This body carries a dividing head's spindle and tilts it from 10 degrees below level to vertical, among chips and coolant. Measure x forward and z up from where the axes cross. The base's 66 mm radius cradle wraps 113 degrees; its 60 degree dovetail is 65.8 mm wide at 69 mm radius, with its floor at 74.5 mm. Clamps hold 121 Nm. The spindle brings a 68 mm bearing seat (x = 12 to 31), a 54 mm worm wheel, a 28 mm journal (-49 to -20, 1.55 kN) and a 42 mm thrust bearing (-50). Across it run a 34 mm worm hub (-5, -35), an M20 plug (0, -35), a 12 mm pinion (6, 57) and a 16 mm lock (-36, 19). A 10 mm index pin slides at z = 47.5. Tilt reads to 1 degree. An oiler, nipple and pointer fit outside. 1,500 a year.

Everything that tilts hangs on this part, so it is one grey iron sand casting, with the gear chamber cored. The chamber is 60 mm wide, which leaves 3 mm on each side of the wheel.

Outside it is a drum of 66 mm radius, 92 mm wide, with a dovetail rib reaching 73 mm. The rib is 69.5 mm wide at its widest and can't drop through a 65.8 mm throat. A flat front at x = 31 removes 130 degrees of the rib, more than the cradle's 113. The flat is laid towards the cradle and the drum is rolled in.

The front seat and the tail bore are cut in one holding, so they line up, and the tail is honed. The lock's bore crosses the journal and leaves 11 mm of full bearing: 1,550 / (28 x 11) = 5 MPa, low for hand speeds. The rear recess is 42.5 mm, a gap of 0.25 mm round the thrust bearing that keeps chips out. Tilt marks 0.2 mm deep are cut at the drum's edge.

The part in FreeCAD (millimetres):

```python
"""Body."""

import math

import FreeCAD as App
import Part
from FreeCAD import Vector

PITCH = {4: 0.7, 5: 0.8, 6: 1, 8: 1.25, 10: 1.5, 20: 1.5, 25: 1.5, 30: 1.5}
EDGE = 0.5
BREAK = 0.3
WIDTH = 91
DRUM_R, RIB_R, RIB_EDGE, RIB_ROOT, ROOT_FILLET, FLANK, FRONT = 66, 73, 0.5, 31, 2, 60, 31
SIDE = WIDTH / 2 + 0.5  # proud of the base, so that the worm hub swings clear
TILT = (-10, 90)
TICK_DEPTH, TICK_LENGTHS = 0.2, (7, 9.5, 11)  # 1, 5 and 10 degrees
CHAMBER_X, CHAMBER_Z, CHAMBER_W, CHAMBER_FILLET = (-22, 14), (-54, 38), 60, 8  # cored
RECESS_D, RECESS_X = 42.5, -50  # close round the preload nut, to keep chips from the thrust bearing
OILER_D, OILER_L, OILER_X, OIL_WAY = 6, 6, -29, 4
NIPPLE_Z, NIPPLE_TAP = -18, 8  # grease enters over the worm and leaves through the front bearing
REAR_D = 28
SEAT_D = 68
SEAT_DEPTH = 20
SEAT_SCREWS = (38.5, 4, 45)
SEAT_TAP = 10
POINTER_ANGLE = 20
POINTER_TAP = 10.5
PINION_X = 6
PINION_Z = 57
PINION_SCREW = 17.5
PINION_MODULE = 0.6
PINION_TEETH = 17
PINION_W = 10
PINION_D = 12
PINION_DEPTH = SIDE + PINION_W / 2 + 2
PINION_R = PINION_MODULE * PINION_TEETH / 2
PIN_D = 10
PIN_X = (-12, 24, 28.5, 38.5)
PIN_Z = PINION_Z - PINION_R + PINION_MODULE - PIN_D / 2
LOCK_X = -36
LOCK_Z = 19
LOCK_BORE = 16
COTTER_Y = 2
COTTER_L = 15
COTTER_END = COTTER_Y + COTTER_L
LOCK_DEPTH = SIDE + COTTER_END + 2
MODULE = 1.25
TEETH = 40
WORM_D = 20
DISTANCE = (MODULE * TEETH + WORM_D) / 2
PLUG_D = 20
PLUG_SCREW = 38.5
ECCENTRIC = 5
SLEEVE_D = 34
SLEEVE_DEPTH = 26
HUB_SCREWS = 27.5
HUB_SCREW_ANGLES = (85, 225)
HUB_TAP = 12.5
NEAR = App.Rotation(Vector(1, 0, 0), 90)
FAR = App.Rotation(Vector(1, 0, 0), -90)
FORWARD = App.Rotation(Vector(0, 1, 0), 90)
BACKWARD = App.Rotation(Vector(0, 1, 0), -90)


def polar(radius, angle):
    return radius * math.cos(math.radians(angle)), radius * math.sin(math.radians(angle))


def tan(angle):
    return math.tan(math.radians(angle))


def flank(radius):
    """Half the width of the dovetail at this radius."""
    return RIB_ROOT + (radius - DRUM_R) / tan(FLANK)


def mark_length(degree, lengths):
    return lengths[(degree % 5 == 0) + (degree % 10 == 0)]


def place(x, y, z, rotation):
    return App.Placement(Vector(x, y, z), rotation)


def drill(shape, at, d, depth):
    tool = Part.makeCylinder(d / 2, depth, Vector(0, 0, -depth))
    return shape.cut(tool.transformed(at.toMatrix()))


def tap(shape, at, d, depth):
    shape = drill(shape, at, d, depth)
    return drill(shape, at, d - PITCH[d], depth + 2 * PITCH[d])


def countersink(shape, at, d, mouth):
    height = (mouth - d) / 2
    tool = Part.makeCone(d / 2, mouth / 2, height, Vector(0, 0, -height))
    return shape.cut(tool.transformed(at.toMatrix()))


def break_mouth(shape, at, d, size=BREAK):
    return countersink(shape, at, d, d + 2 * size)


HUB_HOLES = [(x - ECCENTRIC, z - DISTANCE) for x, z in (polar(HUB_SCREWS, a) for a in HUB_SCREW_ANGLES)]
RIB_SIDE = flank(RIB_R - RIB_EDGE)


def make_drum():
    run = ROOT_FILLET / tan(FLANK / 2)  # from the root corner to the ends of its fillet
    dx, dy = polar(ROOT_FILLET, 90 - FLANK / 2)
    middle = Vector(DRUM_R + ROOT_FILLET - dx, RIB_ROOT + run - dy, 0)
    dx, dy = polar(run, 90 - FLANK)
    wall = [(0, SIDE), (DRUM_R - EDGE, SIDE), (DRUM_R, SIDE - EDGE), (DRUM_R, RIB_ROOT + run)]  # (radius, y)
    rib = [(DRUM_R + dx, RIB_ROOT + dy), (RIB_R - RIB_EDGE, RIB_SIDE), (RIB_R, RIB_SIDE - RIB_EDGE)]
    far_wall = [Vector(r, y, 0) for r, y in wall]
    far_rib = [Vector(r, y, 0) for r, y in rib]
    near_rib = [Vector(r, -y, 0) for r, y in reversed(rib)]
    near_wall = [Vector(r, -y, 0) for r, y in reversed(wall)]
    edges = Part.makePolygon(far_wall).Edges
    edges.append(Part.Arc(far_wall[-1], middle, far_rib[0]).toShape())
    edges += Part.makePolygon(far_rib + near_rib).Edges
    edges.append(Part.Arc(near_rib[-1], Vector(middle.x, -middle.y, 0), near_wall[0]).toShape())
    edges += Part.makePolygon(near_wall + far_wall[:1]).Edges
    profile = Part.Face(Part.Wire(edges))
    return profile.revolve(Vector(0, 0, 0), Vector(0, 1, 0), 360)


def make_chamber():
    chamber = Part.makeBox(
        CHAMBER_X[1] - CHAMBER_X[0],
        CHAMBER_W,
        CHAMBER_Z[1] - CHAMBER_Z[0],
        Vector(CHAMBER_X[0], -CHAMBER_W / 2, CHAMBER_Z[0]),
    )
    return chamber.makeFillet(CHAMBER_FILLET, chamber.Edges)


body = make_drum()
body = body.cut(Part.makeBox(RIB_R, 2 * RIB_R, 2 * RIB_R, Vector(FRONT, -RIB_R, -RIB_R)))
front_face = max(body.Faces, key=lambda f: f.CenterOfMass.x)
body = body.makeChamfer(BREAK, front_face.Edges)
body = body.cut(make_chamber())

# front
at = place(FRONT, 0, 0, FORWARD)
body = drill(body, at, SEAT_D, SEAT_DEPTH)
body = break_mouth(body, at, SEAT_D)
body = drill(body, at, REAR_D, FRONT + RIB_R)
radius, count, start = SEAT_SCREWS
for i in range(count):
    y, z = polar(radius, start + i * 360 / count)
    body = tap(body, place(FRONT, y, z, FORWARD), 4, SEAT_TAP)
at = place(FRONT, 0, PIN_Z, FORWARD)
body = drill(body, at, PIN_D, FRONT - PIN_X[0])
body = break_mouth(body, at, PIN_D)
at = place(FRONT, PINION_SCREW, PINION_Z, FORWARD)
body = drill(body, at, 5, FRONT - PINION_X)
body = countersink(body, at, 5, 6)

# recess in the back, with its mouth broken
body = drill(body, place(RECESS_X - RIB_R, 0, 0, BACKWARD), RECESS_D, RIB_R)
mouth = min(body.Edges, key=lambda e: e.CenterOfMass.x)
body = body.makeChamfer(BREAK, [mouth])

# near side
at = place(-ECCENTRIC, -SIDE, -DISTANCE, NEAR)
body = drill(body, at, SLEEVE_D, SLEEVE_DEPTH)
body = break_mouth(body, at, SLEEVE_D)
for x, z in HUB_HOLES:
    body = tap(body, place(x, -SIDE, z, NEAR), 5, HUB_TAP)

# far side
at = place(PINION_X, SIDE, PINION_Z, FAR)
body = drill(body, at, PINION_D, PINION_DEPTH)
body = break_mouth(body, at, PINION_D)
at = place(LOCK_X, SIDE, LOCK_Z, FAR)
body = drill(body, at, LOCK_BORE, LOCK_DEPTH)
body = break_mouth(body, at, LOCK_BORE)
at = place(0, SIDE, -DISTANCE, FAR)
body = drill(body, at, PLUG_D, SIDE - CHAMBER_W / 2 + 1)
body = break_mouth(body, at, PLUG_D)
at = place(OILER_X, SIDE, 0, FAR)
body = drill(body, at, OILER_D, OILER_L + 1)
body = drill(body, at, OIL_WAY, SIDE)
at = place(0, SIDE, NIPPLE_Z, FAR)
body = drill(body, at, 6, NIPPLE_TAP)
body = drill(body, at, 6 - PITCH[6], SIDE)

# rim
at = place(0, PLUG_SCREW, -DRUM_R, App.Rotation(Vector(1, 0, 0), 180))
body = drill(body, at, 5, DRUM_R - DISTANCE)
x, z = RIB_R * math.sin(math.radians(POINTER_ANGLE)), RIB_R * math.cos(math.radians(POINTER_ANGLE))
body = tap(body, place(x, 0, z, App.Rotation(Vector(0, 1, 0), POINTER_ANGLE)), 5, POINTER_TAP)

# the tilt scale, cut with a 90 degree point
point = TICK_DEPTH * 2**0.5
ticks = []
for a in range(TILT[0], TILT[1] + 1):
    length = mark_length(a, TICK_LENGTHS)
    tick = Part.makeBox(2 * length, point, point, Vector(-length, -point / 2, -point / 2))
    turn = place(0, 0, 0, App.Rotation(Vector(0, 1, 0), a))
    at = turn * place(-DRUM_R, -SIDE, 0, App.Rotation(Vector(1, 0, 0), 45))
    ticks.append(tick.transformed(at.toMatrix()))
body = body.cut(Part.makeCompound(ticks))

result = body.removeSplitter()
Part.show(result)
```
